This is the hinged lid of a sputtering chamber; 12 a year. Datum: centre of its underside, x across, y along.

- Chamber: 710 x 1,500 mm, 30 mm walls, with a 7 mm O-ring in its rim.
- Three cathodes at y −115, 90, 295: each needs a 573 x 140 body to pass, a 3.5 mm O-ring on 590 x 157, M6 at x 0, ±260 and 89 either side, and M5 below on 360 x 156.
- Window at y 560: 460 x 220 clear, its glass on a 0.5 mm cushion, a 3.5 mm O-ring on 478 x 238, M6 on 544 x 200. Below it a liner 448 x 234 x 3, its frame on M5 at 486 x 200.
- Hinges: M12 at x 305 and 338, y ±520.
- Lift bracket, 2.8 kN: M12 at x 55 and 95, y −725 and −695.
- Cover: M6 on 660 x 410 about y 90. Hose block: M5 at x 201 and 225, y −250.

Atmosphere above, vacuum below; factor 2 on yield.

Pressure on a plate full of openings decides the thickness. The narrowest ribs, between cathodes, are 64 mm wide and carry a 205 mm strip over 650 mm: 0.1013 x 205 x 650² / 8 = 1.10 million N mm. Less grooves and screw holes, 43 mm of width counts. At 35 mm thick the stress is 125 MPa, and 6061-T6 yields at about 275 MPa. A rib alone would sag about 3 mm, so the plate must be measured under vacuum.

The plate is milled on the portal, as it is 1,500 mm long. The underside stays flat where the chamber's O-ring bears. The cathode openings are 574 x 141 mm, 0.5 mm clear all round. O-ring grooves for cathodes and window are cut in the top.

All threads are blind, so none leaks. A 3.5 mm deep recess takes the liner beneath the window. Four more M12 threads near the corners take lifting eyes. The metal stays bare, as paint would outgas.

CAD program (build123d, mm):

```python
"""Top plate."""

import math
from build123d import *

CHAMBER_W = 710
CHAMBER_L = 1500
CHAMBER_Y = 1000
CATHODE_SEAL = (590, 157, 25, 3.5)
WINDOW_SEAL = (478, 238, 29, 3.5)
GROOVE_WIDE, GROOVE_DEEP = 1.3, 0.77  # in cords
PALLET_Y = 1090
ETCH_Y = 1560
TOP_PLATE = 35
CATHODE_YS = [PALLET_Y + 205 * k for k in (-1, 0, 1)]
TARGET = (560, 127)
DARK_SPACE = 1.5
SHIELD_WALL = 5
CATHODE_HOLES = [(x, y) for x in (-260, 0, 260) for y in (-89, 89)]
SHIELD_HOLES = (360, 156)
HOSE_BLOCK_AT = (213, -320)
HOSE_BLOCK_HOLES = [(-12, -20), (12, -20)]
COVER_POSTS = (660, 410)
WINDOW_OPENING = (460, 220)
HOUSE_HOLES = (544, 200)
CUSHION_T = 0.5
LINER_SEAT = (451, 237, 3.5)
LINER_FRAME_HOLES = (486, 200)
LID_AXIS_X = CHAMBER_W / 2 + 40
LID_ARM_Y = 520
ARM_SCREW_XS = (-90, -57)
ACTUATOR_X = 75
ACTUATOR_Y = 215
BRACKET_HOLES = [(-20, 60), (20, 60), (-20, 90), (20, 90)]
COARSE = {3: 0.5, 4: 0.7, 5: 0.8, 6: 1, 8: 1.25, 10: 1.5, 12: 1.75, 16: 2}
CENTRE, CUT = [(0, 0)], Mode.SUBTRACT


def spot(axis, u, v, along):
    return {"Z": (u, v, along), "X": (along, u, v), "Y": (u, along, v)}[axis]


def corners(wide, long):
    return [(u * wide / 2, v * long / 2) for u in (-1, 1) for v in (-1, 1)]


def around(centres, pattern):
    return [(u + du, v + dv) for u, v in centres for du, dv in pattern]


def raise_sketch(sketch, a, b, axis="Z", mode=Mode.ADD):
    plane = {"Z": Plane.XY.offset(a), "X": Plane.YZ.offset(a), "Y": Plane.XZ.offset(-a)}[axis]
    extrude(plane * sketch, amount=abs(b - a), dir=spot(axis, 0, 0, math.copysign(1, b - a)), mode=mode)


def boss(d, a, b, at=CENTRE, axis="Z", mode=Mode.ADD):
    with BuildSketch() as section:
        with Locations(*at):
            Circle(d / 2)
    raise_sketch(section.sketch, a, b, axis, mode)


def drill(d, a, b, at=CENTRE, axis="Z"):
    boss(d, a, b, at, axis, CUT)


def tap(thread, a, b, at=CENTRE, axis="Z"):
    """A blind thread from the face at a to b, and the core hole under it; thread is a metric size, or diameter and pitch."""
    d, pitch = thread if isinstance(thread, tuple) else (thread, COARSE[thread])
    drill(d, a, b, at, axis)
    drill(core_size(d, pitch), a, b + math.copysign(math.ceil(2 * pitch), b - a), at, axis)


def core_size(d, pitch):
    return round(d - pitch, 1)


def pad(wide, long, radius, a, b, at=CENTRE, axis="Z", mode=Mode.ADD, rim=0):
    """A rectangle with round corners; with rim, only a band of that width inside its outline."""
    with BuildSketch() as section:
        with Locations(*at):
            RectangleRounded(wide, long, radius) if radius else Rectangle(wide, long)
            if rim:
                RectangleRounded(wide - 2 * rim, long - 2 * rim, radius - rim, mode=CUT)
    raise_sketch(section.sketch, a, b, axis, mode)


def pocket(wide, long, radius, a, b, at=CENTRE, axis="Z", rim=0):
    pad(wide, long, radius, a, b, at, axis, CUT, rim)


def seal_groove(seal, face, into, at=CENTRE, axis="Z"):
    """The groove for a seal in the face at that height; into is the side on which the metal lies. The ring hugs the inner wall."""
    cord = seal[-1]
    with BuildSketch() as section:
        with Locations(*at):
            for grow, mode in (((2 * GROOVE_WIDE - 1) * cord, Mode.ADD), (-cord, CUT)):
                if len(seal) == 2:
                    Circle((seal[0] + grow) / 2, mode=mode)
                else:
                    RectangleRounded(seal[0] + grow, seal[1] + grow, seal[2] + grow / 2, mode=mode)
    raise_sketch(section.sketch, face, face + into * GROOVE_DEEP * cord, axis, CUT)


def window_port(at, top):
    pocket(*WINDOW_OPENING, 20, 0, top, at)
    seal_groove(WINDOW_SEAL, top + CUSHION_T, -1, at)
    tap(6, top, top - 15, around(at, corners(*HOUSE_HOLES)))


cathodes, source = [(0, y - CHAMBER_Y) for y in CATHODE_YS], [(0, ETCH_Y - CHAMBER_Y)]
grow = 2 * (DARK_SPACE + SHIELD_WALL) + 1
with BuildPart() as part:
    pad(CHAMBER_W, CHAMBER_L, 0, 0, TOP_PLATE)
    pocket(TARGET[0] + grow, TARGET[1] + grow, 10 + grow / 2, 0, TOP_PLATE, cathodes)
    seal_groove(CATHODE_SEAL, TOP_PLATE, -1, cathodes)
    tap(6, TOP_PLATE, TOP_PLATE - 15, around(cathodes, CATHODE_HOLES) + around(cathodes[1:2], corners(*COVER_POSTS)))
    tap(5, TOP_PLATE, TOP_PLATE - 12, around(around(cathodes[1:2], [HOSE_BLOCK_AT]), HOSE_BLOCK_HOLES))
    tap(5, 0, 12, around(cathodes, corners(*SHIELD_HOLES)))
    window_port(source, TOP_PLATE)
    pocket(*LINER_SEAT[:2], 5, 0, LINER_SEAT[2], source)
    tap(5, 0, 12, around(source, corners(*LINER_FRAME_HOLES)))
    tap(12, TOP_PLATE, TOP_PLATE - 23, [(LID_AXIS_X + x, y) for x in ARM_SCREW_XS for y in (-LID_ARM_Y, LID_ARM_Y)])
    tap(12, TOP_PLATE, TOP_PLATE - 23, around([(ACTUATOR_X, ACTUATOR_Y - CHAMBER_Y)], BRACKET_HOLES))
    tap(12, TOP_PLATE, TOP_PLATE - 23, corners(CHAMBER_W - 80, CHAMBER_L - 80))  # for lifting eyes

result = part.part
```
